This piece carries one end of a cross beam on a slide's carriage. Take heights from the carriage's top face, and lengths back from its front edge.

The carriage is 48 wide and 63 long, with M4 threads at ±12.5, at 19 and 44. Its rear face is square to the travel.

The beam's underside is 7.5 up, from 53 to 73. Bearing plates on the beam reach down to 6.5 up, over the rear screws too. On one carriage the plate lies from 3 left to 7 right of the middle, 6 to 53 back, and its foot reaches 19 right, from 45 to 53. On the other it lies more than 18 left, 6 to 72.5 back. Behind the beam stands an upright, 40 wide, centred 2 to the right, its foot from 73 to 93. It has six M4 threads in its underside at −14, 0 and +14 from its middle, at 77 and 89. It needs a square edge to bear on.

At the end of travel an end plate passes beneath, 3 below datum. Worst load: a stall lifts with 530 N, 75 ahead of the carriage's front. We build 600 a year.

Two heights set the section. Bearing plates hang 6.5 mm above the carriage, so the plate is 6 mm thick; a pad 1.5 mm high then meets the beam at 7.5. The pad's rear edge, at 73 mm, squares the upright.

Behind the carriage the plate grows 1.5 mm downward. That forms a step against the carriage's rear face, which squares the whole piece, and still passes 1.5 mm above the end plate. The tail needs the thickness: a stall gives 530 × 148 = 78 N m at the upright, and a 42 × 7.5 mm section (394 mm³) then sees about 200 MPa, not counting the countersinks beside it. 6061-T6 yields near 275. At the upright's front screws, 77 mm back, three 4.5 mm holes leave only 28.5 mm of width: 530 × 152 = 81 N m on 267 mm³ is about 300 MPa, and up to 380 with the countersinks taken off too. In 6061-T6 the tail would bend in a stall, so the plate is milled from 7075-T6. That costs more, but yields near 500, which leaves about 120 MPa in hand; the stall is still to be tested.

The upright's six screws are countersunk from below, to clear the end plate, and the rear carriage screws from above, to clear the bearing plates. The front pair has room for cap heads. With a step on one side and a pad on the other, it is milled from both faces.

The model, in CadQuery:

```python
"""Saddle plate, of aluminium 7075-T6. Its tail is thicker, and the step bears on the carriage's rear face."""

import cadquery as cq

CLEAR = {3: 3.4, 4: 4.5, 5: 5.5}
COUNTERSINK = {3: 6.72, 4: 8.96, 5: 11.2}
LEDGE = 1.5  # height of the reference edges that set one link square on the next
PROFILE_W = 40
CARRIAGE_W = 48
CARRIAGE_L = 63
CARRIAGE_TOP = 70
TOOL_PITCH = 25
SADDLE_T, SADDLE_FRONT, SADDLE_R = 6, 6, 1
BEAM_BACK, BEAM_OFFSET = 73, 2  # from the carriage's front edge and its middle
SADDLE_NECK, SADDLE_REAR, SADDLE_INSIDE_R = 65, 95, 3.5
PAD_W, PAD_Y = 32, (55, BEAM_BACK)  # the beam rests on it, and the upright bears on its rear edge
BEAM_Z = 97.5
SPACER_L = 40
UPRIGHT_HOLES = (-14, 0, 14)
UPRIGHT_ROWS = (4, 16)
BEAM_START = BEAM_OFFSET - SPACER_L / 2
SADDLE_TOP = CARRIAGE_TOP + SADDLE_T
PAD_H = BEAM_Z - PROFILE_W / 2 - SADDLE_TOP


def grid(across, along, centre=(0, 0)):
    return [(centre[0] + i * across / 2, centre[1] + j * along / 2) for j in (-1, 1) for i in (-1, 1)]


TOOL_HOLES = grid(TOOL_PITCH, TOOL_PITCH, (0, CARRIAGE_L / 2))
UPRIGHT_FEET = [(BEAM_OFFSET + x, BEAM_BACK + y) for y in UPRIGHT_ROWS for x in UPRIGHT_HOLES]

TOP = cq.Workplane("XY", origin=(0, 0, SADDLE_T))
UNDERSIDE = cq.Workplane("YX", origin=(0, 0, -LEDGE))  # its x runs along the saddle

saddle = (
    cq.Workplane("XY", origin=(0, 0, -LEDGE))
    .polyline([
        (-CARRIAGE_W / 2, SADDLE_FRONT),
        (CARRIAGE_W / 2, SADDLE_FRONT),
        (CARRIAGE_W / 2, SADDLE_REAR),
        (BEAM_START, SADDLE_REAR),
        (BEAM_START, SADDLE_NECK),
        (-CARRIAGE_W / 2, SADDLE_NECK),
    ])
    .close()
    .extrude(LEDGE + SADDLE_T)
    .edges(cq.selectors.NearestToPointSelector((BEAM_START, SADDLE_NECK, (SADDLE_T - LEDGE) / 2)))
    .fillet(SADDLE_INSIDE_R)
    .edges("|Z and >Y")
    .fillet(SADDLE_R)
)

carriage = cq.Workplane("XY", origin=(0, 0, -LEDGE)).box(
    CARRIAGE_W, CARRIAGE_L, LEDGE, centered=(True, False, False)
)
pad = cq.Workplane("XY", origin=(BEAM_OFFSET, PAD_Y[0], SADDLE_T)).box(
    PAD_W, PAD_Y[1] - PAD_Y[0], PAD_H, centered=(True, False, False)
)

result = (
    saddle.cut(carriage)
    .union(pad)
    .copyWorkplane(TOP)
    .pushPoints(TOOL_HOLES[:2])
    .hole(CLEAR[4])
    .copyWorkplane(TOP)
    .pushPoints(TOOL_HOLES[2:])
    .cskHole(CLEAR[4], COUNTERSINK[4], 90)
    .copyWorkplane(UNDERSIDE)
    .pushPoints([(y, x) for x, y in UPRIGHT_FEET])
    .cskHole(CLEAR[4], COUNTERSINK[4], 90)
)
```
